- A service pin that locks a counterweight and a vertical slide to a column while the load on the slide is removed.
- It is pushed in level, by hand, from the column's back. Distances from the back face: column wall 0 to 6 mm, counterweight 90 to 190 mm, second column wall 274 to 286 mm, slide 326 to 343 mm. All have 17 mm holes.
- A fabric band hangs 346 mm from the back face and must not be touched.
- Worst load: the whole counterweight, 105 kg, hanging on the pin between the two column walls.
- It must be easy to pull out again, even when slightly jammed.
- Out of use, it stands upright in a 17 mm hole through a 24.5 mm plate.
- One per machine, 40 machines a year.

This is a beam in disguise. The counterweight's 1,030 N sits midway between two walls 268 mm apart and spreads over 100 mm, so it bends the pin with about 515 N x 109 mm = 56 N m. In a 16 mm bar that is 140 MPa, against 235 MPa for S235. A 12 mm bar would see 330 MPa and stay bent. Sixteen also leaves 1 mm of play in the 17 mm holes, so that four of them needn't line up perfectly.

The pin is 400 mm long. Nothing would stop a plain bar with its tip level with the slide's far face, 343 mm in, and 3 mm further in it would hit the band. So it has a stop: a 4 mm cross hole 342 mm from the tip, with a 4 x 30 mm spring pin driven through it. That meets the column's back with the tip 340 mm in, 14 mm into the slide and 6 mm short of the band, and 60 mm still stands out at the back for the hand. A 6.6 mm cross hole, 16 mm from the outer end, takes a rod or hook if it sticks.

It is sawn from round bar, cross-drilled twice and zinc-plated, and then the spring pin is driven in. Nothing about it needs turning.

The part in build123d (millimetres):

```python
"""Parking pin. z = 0 is its inner tip, not the column's back face; z runs outward to the end that the hand holds."""

from types import SimpleNamespace as Sizes
from build123d import *

FORE = (1, 0, 0)
FLANGE_BOLT_Y = 185
STOP_PIN = Sizes(d=4, at=342)  # a bought spring pin 4 x 30; it meets the column's back before the tip reaches the band
PARK = Sizes(x=-195, z=1400, down=60, d=16, hole=17, l=400, stow=(-290, FLANGE_BOLT_Y))  # with the slide so far down, a pin through core, weight and slide locks them for service


def facing(point, way, along=None):
    """A place whose z points the given way."""
    return Plane(origin=point, x_dir=along, z_dir=way).location


def disc(d, z, at=(0, 0), mode=Mode.ADD):
    with Locations((*at, sum(z) / 2)):
        Cylinder(d / 2, abs(z[1] - z[0]), mode=mode)


def drill(places, d, depth):
    """Holes into the work, against the z of each place."""
    with Locations(*places):
        Cylinder(d / 2, depth, align=(Align.CENTER, Align.CENTER, Align.MAX), mode=Mode.SUBTRACT)


CLEARANCE = {2: 2.4, 3: 3.4, 4: 4.5, 5: 5.5, 6: 6.6, 8: 9, 10: 11, 12: 13.5, 16: 17.5, 20: 22}

with BuildPart() as pin:
    disc(PARK.d, (0, PARK.l))
    drill([facing((PARK.d / 2, 0, PARK.l - PARK.d), FORE)], CLEARANCE[6], PARK.d)  # to draw it by
    drill([facing((PARK.d / 2, 0, STOP_PIN.at), FORE)], STOP_PIN.d, PARK.d)  # for the spring pin, driven in after plating

result = pin.part
```
